Beside a hoist's frame hangs a plastic bucket of slack chain. The hanger joins the bucket's rod to the frame. Heights are from the rod's axis.
- Frame: a vertical face, 14.5 mm from the rod's axis, with two M6 threads on its centre line at heights 90 and 108. The face ends at height 55.
- Two plates stand 48 mm apart on either side of that face and reach down to height 30.
- Rod: 8 mm, horizontal, parallel to the face and across the gap between the plates. It must turn freely.
- The hanger holds the rod inside the bucket's neck, which may be as narrow as 59 mm.
- Load: 75 N, swinging a little.
- Oil mist and damp; 3,000 a year.

Two widths matter: less than 48 mm between the plates, and as near 59 mm as possible in the bucket's neck, so that the rod is held far apart. A single sheet does both. A 40 mm strap lies on the frame's face, with 4 mm free on each side. Below the plates it widens into two ears, bent forward to a fork 58 mm wide outside.

It is laser cut from 4 mm S355 and bent with a 4 mm inside radius. The load's lever is about 12.5 mm to the strap's middle, so 75 x 12.5 / 107 = 9 MPa.

The ears are 18 mm high and rounded about the rod. Their 8.5 mm holes are drilled after bending, in one pass, so that they line up and the rod turns freely. The strap has two 6.6 mm holes for the screws. Zinc plating covers the cut edges.

The part in CadQuery (millimetres):

```python
"""Bucket hanger."""

import cadquery as cq

GUIDE_X = (-161, 122)
ROD_AT = (136.5, -120)
ROD_HOLE = 8.5
HANGER_T, HANGER_W, HANGER_FORK, HANGER_EAR, HANGER_TOP = 4, 40, 58, 9, -2  # the fork enters a neck whose wall is blown up to 7.5 thick
HANGER_SCREWS = (-12, -30)
CLEARANCE = {3: 3.4, 4: 4.5, 6: 6.6, 8: 9}


def channel(width, height, t, depth):
    """A strip bent to a U with an inside radius of t, its back on x = 0."""
    outer = (
        cq.Workplane("XY")
        .box(height, width, depth, centered=(False, True, True))
        .edges("|Z and <X")
        .fillet(2 * t)
    )
    inner = (
        cq.Workplane("XY")
        .box(height, width - 2 * t, 2 * depth, centered=(False, True, True))
        .edges("|Z and <X")
        .fillet(t)
        .translate((t, 0, 0))
    )
    return outer.cut(inner)


def hanger_ear():
    return (
        cq.Workplane("XZ")
        .center(-10, 0)
        .slot2D(20 + 2 * HANGER_EAR, 2 * HANGER_EAR)
        .extrude(HANGER_FORK, both=True)
    )


def hanger_strap():
    height = HANGER_TOP - ROD_AT[1]
    return (
        cq.Workplane("YZ")
        .center(0, height / 2)
        .rect(HANGER_W, height)
        .extrude(HANGER_T)
        .edges("|X")
        .fillet(4)
        .faces(">X")
        .workplane(origin=(0, 0, 0))
        .pushPoints([(0, z - ROD_AT[1]) for z in HANGER_SCREWS])
        .hole(CLEARANCE[6])
    )


back_x = GUIDE_X[1] - ROD_AT[0]
rod = cq.Workplane("XZ").circle(ROD_HOLE / 2).extrude(HANGER_FORK, both=True)
hanger = (
    channel(HANGER_FORK, 30, HANGER_T, 2 * HANGER_EAR)
    .translate((back_x, 0, 0))
    .intersect(hanger_ear())
    .union(hanger_strap().translate((back_x, 0, 0)))
    .cut(rod)
)

result = hanger
```
